- Holds petrol for 30 minutes of flight: at least 10 L.
- Datum: centre of the tray that it stands on; z up from the tray.
- Room: 255 × 255 mm between frame tubes. A servo hangs 235 mm above the tray over x 26 to 66, y 8 to 80.
- A filler elbow plugs into a 44 mm hole on top at x 60, y -66. Its cap is vented, and lets air in as the pump draws.
- A pump plugs into a 24 mm hole on top at x -60, y 27, and hangs 205 mm below its flange.
- Two 25 mm straps pass over the tank at y -16 and y 70.
- Engines run beyond thin metal walls fore and aft; there is constant vibration.
- 40 a year.

The pump sets the height. It hangs 205 mm deep, so a tank 214 mm high with a 3 mm floor leaves 6 mm below it, and the pump can draw almost everything. That also keeps the top about 20 mm under the servo.

In plan it is 240 × 250 mm, which leaves a few millimetres to the frame tubes for swelling and for lowering it in. The inside holds about 11.7 L.

I choose rotomoulded HDPE. Forty a year can carry a simple hollow mould, and the tank comes out in one piece without a seam to leak. A welded aluminium tank would have long seams in constant vibration.

All edges of the body have a 20 mm radius, so the powder coats them evenly and the straps bend round without cutting in. The filler sits on a raised neck, 60 mm across and 16 mm high. Both openings are on top, so no joint has the tank's full depth of fuel above it.

The part in CadQuery (millimetres):

```python
"""Fuel tank."""

import cadquery as cq

FUEL_TANK = (240, 250, 214)
FUEL_NECK = (60, -66)
FUEL_FILLER_D = 44
FUEL_PUMP_D = 24
TANK_WALL = 3


def filler_neck(d, high, inset):
    r = d / 2
    return (
        cq.Workplane("XZ")
        .moveTo(0, -10)
        .lineTo(r + 7, -10)
        .lineTo(r + 7, -inset)
        .lineTo(r + 4, -inset)
        .tangentArcPoint((r - inset, 4), relative=False)
        .lineTo(r - inset, high - 6)
        .tangentArcPoint((r - 6, high - inset), relative=False)
        .lineTo(0, high - inset)
        .close()
        .revolve(360, (0, 0), (0, 1))
    )


def fuel_form(inset=0):
    return (
        cq.Workplane("XY", origin=(0, 0, FUEL_TANK[2] / 2))
        .box(*[size - 2 * inset for size in FUEL_TANK])
        .edges()
        .fillet(20 - inset)
        .union(filler_neck(60, 16, inset).translate((*FUEL_NECK, FUEL_TANK[2])))
    )


FUEL_MOUTH, FUEL_OUTLET = (*FUEL_NECK, FUEL_TANK[2] + 16), (-60, 27, FUEL_TANK[2])

result = (
    fuel_form()
    .cut(fuel_form(TANK_WALL))
    .copyWorkplane(cq.Workplane("XY", origin=FUEL_MOUTH))
    .circle(FUEL_FILLER_D / 2)
    .cutBlind(-6)
    .copyWorkplane(cq.Workplane("XY", origin=FUEL_OUTLET))
    .circle(FUEL_PUMP_D / 2)
    .cutBlind(-6)
)
```
